Back and sides of a rental generator's electrical cabinet, this part stands outdoors on the skid's deck and carries shelf, divider, breakers and end doors; 400 are needed a year. With x from the centre line, y from the deck's front edge and z from the deck, it fits between posts at x ±405 and ahead of the alternator at y 398, which can move 5 mm, meets a door frame at y 61.5 and a lid at z 1,383, and stands over 9 mm deck holes at x ±381, y 230 and 305. The back takes M32 glands for single-core cables of 318 A at z 824, x 20, 145, 200 and 255; M20, M25 and M20 glands at z 950, x -320, -216 and -100; 12.5 mm guide pins at z 480, x -345 and -148; and a relay board with holes 188 x 108 mm apart about x -190, z 1,170. On the left, below z 870, the front is a socket panel with its face at y 108. M6 earth studs stand on the right wall at y 80, z 800 and 920, and on the left wall at y 220, z 1,210. M6 studs for cable clips stand on the right wall at y 235.9, z 730 and 990, and y 235.4, z 510, and on the back at x 60, z 1,056.6; a clip pillar with an M6 stud is bolted through the back at x 250, z 1,054.1.

Three walls from one sheet need only two long bends and no corner welds. I fold them from 2 mm DC01, cut by laser with all holes in place, and powder coat the shell once the inner sheets are welded in.

It is 806 mm wide, 2 mm inside the posts at each side. The back stands at y 380, which leaves 18 mm to an alternator that moves by 5 at most.

Steel closed round a single phase would heat up at 318 A. So a 2 mm slit joins the four M32 holes into one opening, in which the currents cancel; sealant fills the slit later.

At the foot of each side wall a tab turns 42 mm inward, with two 10.5 mm holes for pressed-in M8 nuts. The bolts then come from below the deck, and nobody has to hold a nut inside. Below z 870 the left wall begins 46.5 mm further back. Small holes take earth studs and cable clips.

CAD program (CadQuery, mm):

```python
"""Cabinet shell. z counts from the floor, so the deck lies at z 690."""

import cadquery as cq

DECK = 690
EAVE = 2075
END_Y = 25
BAY_HALF = 405  # between the corner posts
SHEET = 2  # canopy and cabinet
FOLD = 2 * SHEET  # outside radius of its bends
CLEAR = {4: 4.5, 5: 5.5, 6: 6.6, 8: 9, 10: 11, 12: 13.5, 16: 17.5}
CLINCH = 10.5
STANDOFF_D = 7.1
BOTH = (1, -1)
REBATE = 34.5
FLANGE = 42
CABINET_HALF, CABINET_BACK, PANEL_Y = BAY_HALF - SHEET, 380, 108
CABINET_IN, FRAME_Y = CABINET_HALF - SHEET, END_Y + REBATE
SHELF_Z = 1560
CABINET_TOP = EAVE - SHEET
CABINET_FEET, CABINET_BOLTS = (205, 325), [(s * (CABINET_HALF - 22), y) for s in BOTH for y in (230, 305)]
MCCB = (200, 1300)
BAR_PITCH = 90
BAR_XS = [MCCB[0] + k * BAR_PITCH for k in (-2, -1, 0, 1)]  # N, L1, L2, L3
GLAND_XS = (BAR_XS[0], 145, 200, 255)
GLAND_Z = 1514
CONTROL_GLANDS, CONTROL_GLAND_Z = {"tank": (20, -320), "engine": (25, -216), "sensing": (20, -100)}, SHELF_Z + 80  # size and x
LOOM_GROMMET = (372, 220)
GUIDE_PINS = [(x, 1170) for x in (-345, -148)]
GUIDE_PIN_D = 12.5
BACK_LOOM_Z = 1760
BRAID_ZS = {"Power door": 1490, "Control door": 1610}
BRAID_Y = 80
FASCIA_BOND = (-250, 220, 1900)
RELAY_BOARD, RELAY_BOARD_AT = (200, 120), (-190, 1860)


def block(x0, x1, y0, y1, z0, z1):
    return cq.Workplane("XY", origin=(x0, y0, z0)).box(x1 - x0, y1 - y0, z1 - z0, centered=False)


def back_holes(d, centres):
    """Cutters through the back wall, at (x, z) centres."""
    return cq.Workplane("XZ", origin=(0, CABINET_BACK, 0)).pushPoints(centres).circle(d / 2).extrude(SHEET)


def side_holes(d, centres, x):
    """Cutters through a side wall whose low face is at x, at (y, z) centres."""
    return cq.Workplane("YZ", origin=(x, 0, 0)).pushPoints(centres).circle(d / 2).extrude(SHEET)


CLIP_WALL = 2.8
CLIP_REACH = 8


def clip_offset(d):
    """From the middle of a hose or cable to the stud of its P-clip."""
    return d / 2 + CLIP_REACH + CLIP_WALL / 2


def pcb_holes(size, at):
    return [(at[0] + s * (size[0] / 2 - 6), at[1] + k * (size[1] / 2 - 6)) for s in BOTH for k in BOTH]


WALL_CLIPS = [(LOOM_GROMMET[1] + clip_offset(d), z) for d, z in ((13, 1680), (13, 1420), (12, 1200))]
BACK_CLIP, BACK_PILLAR = ((x, BACK_LOOM_Z - clip_offset(d)) for d, x in ((8, 60), (13, 250)))


def make_cabinet_shell():
    """Its three walls stand on the deck, on a bead of sealant."""
    front, low = FRAME_Y + SHEET, DECK + FOLD + 2

    # three walls, folded from one sheet
    inside = block(-CABINET_IN, CABINET_IN, front, CABINET_BACK - SHEET, DECK, CABINET_TOP)
    shell = (
        block(-CABINET_HALF, CABINET_HALF, front, CABINET_BACK, DECK, CABINET_TOP)
        .edges("|Z and >Y")
        .fillet(FOLD)
        .cut(inside.edges("|Z and >Y").fillet(FOLD - SHEET))
        .cut(block(-CABINET_HALF, -CABINET_IN, front, PANEL_Y, DECK, SHELF_Z))
        .cut(block(-CABINET_HALF, CABINET_HALF, CABINET_FEET[0] - SHEET, CABINET_FEET[1] + SHEET, DECK, low))
    )

    # feet, folded inwards
    foot = (
        cq.Workplane("XZ", origin=(0, CABINET_FEET[0], 0))
        .moveTo(CABINET_HALF - FLANGE, DECK)
        .lineTo(CABINET_HALF - FOLD, DECK)
        .tangentArcPoint((CABINET_HALF, DECK + FOLD), relative=False)
        .lineTo(CABINET_HALF, low + 1)
        .lineTo(CABINET_IN, low + 1)
        .lineTo(CABINET_IN, DECK + FOLD)
        .tangentArcPoint((CABINET_HALF - FOLD, DECK + SHEET), relative=False)
        .lineTo(CABINET_HALF - FLANGE, DECK + SHEET)
        .close()
        .extrude(CABINET_FEET[0] - CABINET_FEET[1])
    )
    shell = shell.union(foot).union(foot.mirror("YZ"))
    shell = shell.cut(cq.Workplane("XY", origin=(0, 0, DECK)).pushPoints(CABINET_BOLTS).circle(CLINCH / 2).extrude(SHEET))

    # A slit joins the holes of one row, so that no steel closes round a single phase; it is filled with sealant.
    shell = shell.cut(back_holes(32 + 0.3, [(x, GLAND_Z) for x in GLAND_XS]))
    shell = shell.cut(block(GLAND_XS[0], GLAND_XS[-1], CABINET_BACK - SHEET, CABINET_BACK, GLAND_Z - 1, GLAND_Z + 1))

    # back wall
    shell = shell.cut(back_holes(GUIDE_PIN_D + 0.2, GUIDE_PINS))
    for size, x in CONTROL_GLANDS.values():
        shell = shell.cut(back_holes(size + 0.3, [(x, CONTROL_GLAND_Z)]))
    shell = shell.cut(back_holes(STANDOFF_D, pcb_holes(RELAY_BOARD, RELAY_BOARD_AT)))
    shell = shell.cut(back_holes(6, [BACK_CLIP]))
    shell = shell.cut(back_holes(CLEAR[6], [BACK_PILLAR]))

    # side walls
    braids = [(BRAID_Y, z) for z in BRAID_ZS.values()]
    shell = shell.cut(side_holes(6, braids + WALL_CLIPS, CABINET_IN))
    return shell.cut(side_holes(6, [FASCIA_BOND[1:]], -CABINET_HALF))


result = make_cabinet_shell()
```
